The main motor of a gear shaping machine drives the crank through a toothed belt. Please design the pulley on the motor's shaft. All distances are from the motor's flange face.

- Shaft 42 mm, with a 50 mm shoulder at 6 mm and its end at 113 mm.
- Key 12 mm wide, from 34 to 104 mm, standing 3 mm above the shaft.
- A 58 mm washer, screwed to the shaft's end, is there to keep the pulley on.
- A mounting plate fills the first 20 mm, with a 114.3 mm hole round the shaft.
- Belt: round teeth, 8 mm pitch, 50 mm wide, its middle at 57.5 mm. The crank's pulley has 64 teeth and guides the belt on both edges.
- The motor gives 143 N m at its peak and turns at 3,000 rpm at most. The crank needs 1,800 rpm on short strokes, and 210 N m on the longest, at up to 680 rpm.
- Oil mist; 30 machines a year.

Speed and torque bracket the number of teeth. With 38, the motor would have to turn at 1,800 x 64 / 38 = 3,032 rpm, which is too fast; with 44, the crank would get only 143 x 64 / 44 = 208 N m. I take 40: 2,880 rpm and 229 N m.

The pulley is turned from C45, and its 40 grooves are cut into a rim of 100.5 mm. Sharp edges would cut into the roots of the belt's teeth, so the grooves are made with the standard hob for this belt, which rounds the edges to about 0.8 mm. The rim is 55 mm wide, so the belt can wander 2.5 mm each way. It has no flanges, because the crank's pulley already guides the belt. It starts 10 mm clear of the mounting plate.

A 72 mm hub runs from the shaft's shoulder to 0.5 mm beyond the shaft's end, 107.5 mm in all. The whole key is covered. If the hub ended flush with the shaft, the end washer could seat on the shaft and leave the pulley loose by the tolerance of both lengths. As it ends at 113.5 mm, shoulder and washer clamp it. At peak torque the key's side carries 143 / 0.021 = 6,810 N on 3 x 58 mm, or 39 MPa, which C45 bears easily.

The model, in FreeCAD:

```python
"""Motor pulley."""

import math
import FreeCAD as App
import Part
from FreeCAD import Vector


def about(middle, size):
    return (middle - size / 2, middle + size / 2)


FOOT_X = (-860, -260)
KEYWAY = {10: 3.3, 12: 3.3, 14: 3.8}  # depth in the hub, by width
PULLEY_Z = (-945, -890)
BELT_PITCH = 8
MOTOR_TEETH = 40
BELT_LAND = 0.7
BELT_GAP = (5.2, 3.4)
BELT_EDGE = 0.8  # the standard hob rounds the grooves' edges
MAIN_MOTOR = dict(square=180, circle=200, hole=13.5, spigot=(114.3, 3.2), flange=18, shaft=(42, 113), long=290, plugs=(-168, -262, -228))


def block(xs, ys, zs):
    """A box between limits."""
    return Part.makeBox(xs[1] - xs[0], ys[1] - ys[0], zs[1] - zs[0], Vector(xs[0], ys[0], zs[0]))


def turned(*profile):
    """A closed profile of (diameter, z), revolved about z."""
    points = [Vector(d / 2, 0, z) for d, z in profile]
    face = Part.Face(Part.makePolygon(points + points[:1]))
    return face.revolve(Vector(0, 0, 0), Vector(0, 0, 1), 360)


def stepped(start, d, end, lead=1):
    """A shaft from z = start to end, with a lead-in at both ends."""
    return turned(
        (0, start),
        (d - 2 * lead, start),
        (d, start + abs(lead)),
        (d, end - abs(lead)),
        (d - 2 * lead, end),
        (0, end),
    )


def bored(start, d, end, lead=0.6):
    """The cutter for a bore, chamfered at both mouths."""
    return stepped(start, d, end, lead=-lead)


def keyway(w, bore, zs):
    """The cutter for a hub's keyway, on the +y side."""
    return block(about(0, w), (0, bore / 2 + KEYWAY[w]), zs)


def pulley_outside(teeth):
    return teeth * BELT_PITCH / math.pi - 2 * BELT_LAND


def pulley_teeth(teeth, zs):
    """The toothed rim for a round-tooth belt."""
    outside = pulley_outside(teeth)
    height = zs[1] - zs[0]

    half, r, e = outside / 2, BELT_GAP[0] / 2, BELT_EDGE
    x0 = half - BELT_GAP[1] + r  # centre of the groove's round
    reach = half - e  # from the axis to the centre of an edge's round
    lean = math.acos((x0 ** 2 + reach ** 2 - (r + e) ** 2) / (2 * x0 * reach))
    x1, y1 = reach * math.cos(lean), reach * math.sin(lean)
    side = [  # an edge's round, from the groove to the rim
        (x0 + (x1 - x0) * r / (r + e), y1 * r / (r + e)),
        (x1 + e * math.sqrt(0.5), y1 - e * math.sqrt(0.5)),
        (half * math.cos(lean), half * math.sin(lean)),
    ]
    land = (half * math.cos(math.pi / teeth), half * math.sin(math.pi / teeth))
    pitch = [(x, -y) for x, y in side[::-1]] + [(x0 - r, 0)] + side + [land]

    turns = [App.Rotation(Vector(0, 0, 1), i * 360 / teeth) for i in range(teeth)]
    points = [turn.multVec(Vector(x, y, zs[0])) for turn in turns for x, y in pitch]
    points.append(points[0])
    arcs = [Part.Arc(*points[i:i + 3]).toShape() for i in range(0, len(points) - 1, 2)]
    return Part.Face(Part.Wire(arcs)).extrude(Vector(0, 0, height))


(d, end), zs = MAIN_MOTOR["shaft"], (FOOT_X[0] - PULLEY_Z[1], FOOT_X[0] - PULLEY_Z[0])
end += 0.5  # the hub stands proud of the shaft, so that the end washer clamps it
pulley = pulley_teeth(MOTOR_TEETH, zs)
pulley = pulley.fuse(stepped(6, 72, end)).removeSplitter()
pulley = pulley.cut(bored(6, d, end))
pulley = pulley.cut(keyway(12, d, (0, end)))  # keyed hub 42

result = pulley.removeSplitter()
Part.show(result)
```
